Rear half of a toy chick's head: x across, y up from table, z forward from seam, mm.

The front half is an egg 70 across at y 92, crown y 151.7, wings to x ±40.2. Its rebate, y 67.3 to 142, is 1.6 deep behind a 0.92 lip. It takes 2.6 screws from behind at (±23.5, 120.5), z 10.2, and through the drum's lugs at (±26, 72.5), z 7.8; the deck is y 66.3.

Inside: a 36 speaker, front z -26, y 92.5, its ring's 2.2 screws 41.5 apart vertically; a key board, 32.8 x 13.3 x 1.6, underside y 119.85, z -25 to -11.7; the card reader's board, its back at z -11.5, keeps it from sliding out forward. Three buttons move vertically at x 0 and ±10, z -20.8: 6.6 stems, 8.2 flanges up to y 127.65. Each sees 30 N, the crown 100 N.

A 32 x 0.8 card enters above, leaning back 18 degrees, crossing z 0 at y 119. The guide below it flares to 34.3 wide at y 140.7. 24,000 yearly.

The buttons set the shape. They are pressed downward, so the crown is cut back to a level shelf at y 130, with three upright holes through it. The shelf is 2 mm thick, and its underside keeps the button flanges in with 0.35 mm of play. Two grooved rails below hold the ends of the key board and pass a 30 N press into the shell.

The shell is ABS, injection moulded, with a 2 mm wall. A 1.4 mm tongue, about 0.9 mm thick, fits the front half's rebate. Screw wells start at the outside and run past the seam to the clamping faces, so short screws reach.

The card's mouth is a V that widens upward, which guides a card held slightly askew. It and the button holes need a slide from above; the rest draws front to back.

A collar seats the speaker, with a boss above and below for its ring. Behind it are 37 holes of 2 mm, about 116 mm² open to the sound.

The part in build123d (millimetres):

```python
"""Head back. Buttons, card slot, speaker holes and screw wells are on the far side"""

import functools
import math
from build123d import *

CUT = Mode.SUBTRACT
WALL, PLATE, THIN = 2.0, 2.0, 1.2
DRAFT = 1.0
RIB_DRAFT = 0.7
GUIDE_DRAFT = 0.6
PLAY = 0.2
SMALL, LARGE = 2.2, 2.6  # tapping screws
PILOT = {SMALL: 1.8, LARGE: 2.1}
CLEAR = {SMALL: 2.5, LARGE: 2.9}
BOSS = {SMALL: 4.6, LARGE: 5.4}
WELL = {SMALL: 4.8, LARGE: 5.5}
WELL_WALL = 1.3
HEIGHT = 166.3
DECK_Z = 66.3
EGG = [(33.8, 60), (34.3, 67), (34.9, 78), (35.2, 92), (34.8, 106), (33.1, 117),
       (30.6, 125.5), (28, 132.7), (23.7, 140), (18.9, 145), (12.5, 149), (6.5, 151), (0, 151.7)]
WING = [(9.6, 67.6), (13.3, 71.5), (15.2, 74), (16.7, 77), (17.8, 82), (18.2, 92), (17.7, 103),
        (16.7, 110.6), (15.3, 115.5), (13, 120.4), (11, 123.2), (6.5, 126.6), (0, 128)]
WING_X, WING_BLEND, LIP_H, LIP_TOP = 22, 8, 1.4, 142
NECK_SCREWS, TOP_SCREWS = [(-26, 72.5), (26, 72.5)], [(-23.5, 120.5), (23.5, 120.5)]
HEAD_SCREW_Z = 10.2
LUG_T = 2.4
CARD_W = 32
CARD_SLOT = 1.5
CARD_LEAN = 18
CARD_CROSS = 119
FUNNEL_KNEE = 140
SPEAKER_D = 36
SPEAKER_Y = 92.5
SPEAKER_Z = -26
SPEAKER_RIM = 2.5
SPEAKER_EARS = 41.5
SHELF_Y, SHELF_Z = 130, -15.5  # the buttons rise through a shelf and are pressed down within the toy's 58 mm foot pad, so that it does not tip
BUTTON_D = 6.6
BUTTON_PITCH = 10
BUTTON_Z = -20.8
BUTTON_FLANGE = 1.2
BUTTON_PLAY = 0.35
GRILLE_HOLE_D, GRILLE_PITCH, GRILLE_RINGS = 2, 4, 3
KEY_H = 5
BOARD_T = 1.6
READER_Z = -11.5
KEYS_SIZE, RAIL_GRIP, RAIL_END = (32.8, 13.3), 1.2, -13.8
KEYS_Y = SHELF_Y - WALL - BUTTON_PLAY - BUTTON_FLANGE - KEY_H - BOARD_T
KEYS_Z = READER_Z - PLAY - KEYS_SIZE[1] / 2


def slope(length, angle=DRAFT):
    return abs(length) * math.tan(math.radians(angle))


def taper(d0, z0, d1, z1):
    """A cone or cylinder about z, d0 across at z0 and d1 at z1."""
    plane = Plane((0, 0, z0), x_dir=(1, 0, 0), z_dir=(0, 0, z1 - z0))
    return Solid.make_cylinder(d0 / 2, abs(z1 - z0), plane) if d0 == d1 else Solid.make_cone(d0 / 2, d1 / 2, abs(z1 - z0), plane)


def rod(d, z0, z1):
    return taper(d, z0, d, z1)


def boss(d, root, tip):
    """A drafted boss or core pin, d across at its tip."""
    return taper(d + 2 * slope(tip - root, RIB_DRAFT), root, d, tip)


def pilot(screw, mouth, floor):
    """A tapping screw's drafted pilot hole with its lead-in."""
    d, start = PILOT[screw], mouth + math.copysign(0.35, floor - mouth)
    return taper(d, start, d - 2 * slope(floor - start, RIB_DRAFT), floor).fuse(taper(d + 0.6, mouth, d, start))


def well(screw, root, tip):
    """The outside of a screw well."""
    return boss(WELL[screw] + 2 * WELL_WALL, root, tip)


def well_bore(screw, mouth, tip, floor=PLATE):
    """The inside of a screw well, with the clearance hole through its floor."""
    step = tip - math.copysign(floor, tip - mouth)
    return boss(WELL[screw], mouth, step).fuse(rod(CLEAR[screw], step, tip))


def block(x0, x1, y0, y1, z0, z1):
    return Solid.make_box(x1 - x0, y1 - y0, z1 - z0, Plane((x0, y0, z0)))


def rib(x0, x1, y0, y1, root, tip, angle=RIB_DRAFT):
    """A rib or steel blade that narrows from its root."""
    ends = [Wire.make_rect(x1 - x0 - 2 * s, y1 - y0 - 2 * s, Plane(((x0 + x1) / 2, (y0 + y1) / 2, z))) for s, z in ((0, root), (slope(tip - root, angle), tip))]
    return Solid.make_loft(ends, ruled=True)


def turned(outline, inset, x=0):
    """A body of revolution about an upright axis at x, inset from its outline."""
    curve = Edge.make_spline(outline, [Vector(*outline[1]) - Vector(*outline[0]), (-1, 0, 0)])
    points = [curve @ (k / 20) + (curve % (k / 20)).rotate(Axis.Z, 90) * inset for k in range(20)] + [Vector(0, outline[-1][1] - inset)]
    with BuildPart(mode=Mode.PRIVATE) as body:
        with BuildSketch():
            with BuildLine():
                Spline(*points, tangents=[curve % 0, (-1, 0, 0)])
                Polyline(points[-1], (0, points[0].Y), points[0])
            make_face()
        revolve(axis=Axis.Y)
    return body.part.rotate(Axis.Y, 180 * (x > 0)).moved(Location((x, 0, 0)))


@functools.cache
def egg(inset):
    return turned(EGG, inset)


@functools.cache
def head_body(inset):
    """The egg with both wings."""
    with BuildPart(mode=Mode.PRIVATE) as body:
        add(egg(inset))
        add([turned(WING, inset, x) for x in (-WING_X, WING_X)])
        fillet(body.edges().filter_by(lambda e: e.bounding_box().size.Z > 5 and e.bounding_box().size.Y > 10), WING_BLEND + inset)
    return body.part


def head_lip(outer, inner, height):
    """The band along the seam that forms the back's tongue or the front's rebate"""
    with BuildPart(mode=Mode.PRIVATE) as lip:
        with BuildSketch():
            add(seam_face(outer))
            add(seam_face(inner), mode=CUT)
            with Locations((0, DECK_Z + 1)):
                Rectangle(100, LIP_TOP - DECK_Z - 1, align=(Align.CENTER, Align.MIN), mode=Mode.INTERSECT)
        extrude(amount=height, dir=(0, 0, 1))
    return lip.part


def seam_face(inset):
    return head_body(inset).intersect(Face.make_rect(200, 400))


def head_shell(side):
    with BuildPart(mode=Mode.PRIVATE) as shell:
        add(head_body(0))
        add(head_body(WALL), mode=CUT)
        add(block(-50, 50, DECK_Z, HEIGHT, min(0, 50 * side), max(0, 50 * side)), mode=Mode.INTERSECT)
    return shell.part


def on_shell(solid, places):
    """Bosses that end in the middle of the head's wall."""
    return [solid.moved(Location(place)) & egg(WALL / 2) for place in places]


def inner_z(x, y):
    """Where the inside of the egg lies in front of (x, y)."""
    return max(hit.Z for hit, _ in egg(WALL).find_intersection_points(Axis((x, y, 0), (0, 0, 1))))


def card_z(y, offset):
    """Where a plane that lies so far in front of the card's middle passes the height y."""
    lean = math.radians(CARD_LEAN)
    return (CARD_CROSS - y) * math.tan(lean) + offset / math.cos(lean)


def card_way(sections):
    """A part of the card's way, through level sections (y, half width, front z, back z)."""
    return Solid.make_loft([Wire.make_polygon([(-x, y, front), (x, y, front), (x, y, back), (-x, y, back)]) for y, x, front, back in sections], ruled=True)


def card_mouth(top):
    """The V-shaped slot in the crown. Its throat is narrower than the guide's funnel below it, so the card meets no edge"""
    front, rise = card_z(FUNNEL_KNEE, CARD_SLOT / 2) - 0.6, top - FUNNEL_KNEE
    return card_way([
        (FUNNEL_KNEE, CARD_W / 2 - 0.1, front + 0.2, card_z(FUNNEL_KNEE, -CARD_SLOT / 2 - 0.1)),
        (top, CARD_W / 2 - 0.1 + slope(rise, 12), front + 0.2 + slope(rise), card_z(top, -CARD_SLOT / 2 - 0.1) - slope(rise, 2))])


def shelf(inset):
    """The step in the back of the crown that the buttons rise through"""
    y, z = SHELF_Y - inset, SHELF_Z + inset
    with BuildPart(mode=Mode.PRIVATE) as step:
        with BuildSketch(Plane.YZ) as side:
            Polygon((y + slope(z - BUTTON_Z, RIB_DRAFT), z), (HEIGHT, z), (HEIGHT, BUTTON_Z - 20), (y - slope(20, RIB_DRAFT), BUTTON_Z - 20), align=None)
            fillet(side.vertices().sort_by_distance((y, z, 0))[0], 1.2 + inset / 2)
        extrude(amount=40, both=True)
    return step.part


def button_holes(top):
    """Upright holes through the shelf"""
    return [boss(BUTTON_D + 0.25, top, SHELF_Y - WALL - 0.5).moved(Pos(k * BUTTON_PITCH, 0, BUTTON_Z) * Rot(-90, 0, 0)) for k in (-1, 0, 1)]


def key_rails():
    """Two grooved rails under the shelf that the key board slides into"""
    edge, low, high = KEYS_SIZE[0] / 2 + PLAY / 2, KEYS_Y, KEYS_Y + BOARD_T + PLAY / 2
    rail = rib(edge - RAIL_GRIP, edge + 1.4, low - 1.6, high + THIN, -32, RAIL_END) + rib(edge, edge + 1.4, low, SHELF_Y - WALL / 2, -32, RAIL_END)
    rail -= rib(0, edge + 0.15, low - 0.12, high + 0.12, RAIL_END, KEYS_Z - KEYS_SIZE[1] / 2, GUIDE_DRAFT)
    return [half & egg(WALL / 2) for half in (rail, rail.mirror(Plane.YZ))]


seat_d = SPEAKER_D + 0.3
ears = [(0, SPEAKER_Y + k * SPEAKER_EARS / 2) for k in (-1, 1)]
with BuildPart() as head:
    add(head_shell(-1))
    add(head_lip(WALL / 2 + 0.05, WALL - 0.04, LIP_H))
    # The keys' shelf with its rails, and the card's slot
    add(shelf(WALL) & egg(WALL / 2))
    add(shelf(0), mode=CUT)
    fillet(head.edges().filter_by(lambda e: e.bounding_box().min.Y > SHELF_Y - 0.5 and e.bounding_box().max.Z < SHELF_Z + 0.1 and egg(0).shell().distance_to(e @ 0.5) < 0.01), 1.2)
    add(key_rails())
    add([*button_holes(SHELF_Y + 1), card_mouth(EGG[-1][1] + 1)], mode=CUT)
    for tip, places in ((HEAD_SCREW_Z - LUG_T, NECK_SCREWS), (HEAD_SCREW_Z, TOP_SCREWS)):
        add(on_shell(well(LARGE, -40, tip), places))
        with Locations(*places):
            add(well_bore(LARGE, -40, tip), mode=CUT)
    # The speaker's seat and grille
    with BuildPart(mode=Mode.PRIVATE) as collar:
        add(taper(seat_d + 3.2, -40, seat_d + 2.4, SPEAKER_Z + SPEAKER_RIM - 0.3))
        add(boss(seat_d, 0, SPEAKER_Z), mode=CUT)
        add(taper(seat_d - 1.4, SPEAKER_Z, seat_d - 2.2, -40), mode=CUT)
    add(on_shell(collar.part, [(0, SPEAKER_Y)]))
    with BuildSketch(Plane.XY.offset(SPEAKER_Z)):
        with Locations((0, SPEAKER_Y)):
            Circle(GRILLE_HOLE_D / 2)
            for ring in range(1, GRILLE_RINGS + 1):
                with PolarLocations(GRILLE_PITCH * ring, 6 * ring):
                    Circle(GRILLE_HOLE_D / 2)
    extrude(amount=-12, mode=CUT)
    # Bosses for the speaker's ring
    add(on_shell(boss(BOSS[SMALL], -40, SPEAKER_Z + SPEAKER_RIM), ears))
    for x, y in ears:
        with Locations((x, y)):
            add(pilot(SMALL, SPEAKER_Z + SPEAKER_RIM, 0.4 - inner_z(x, y)), mode=CUT)

result = head.part
```
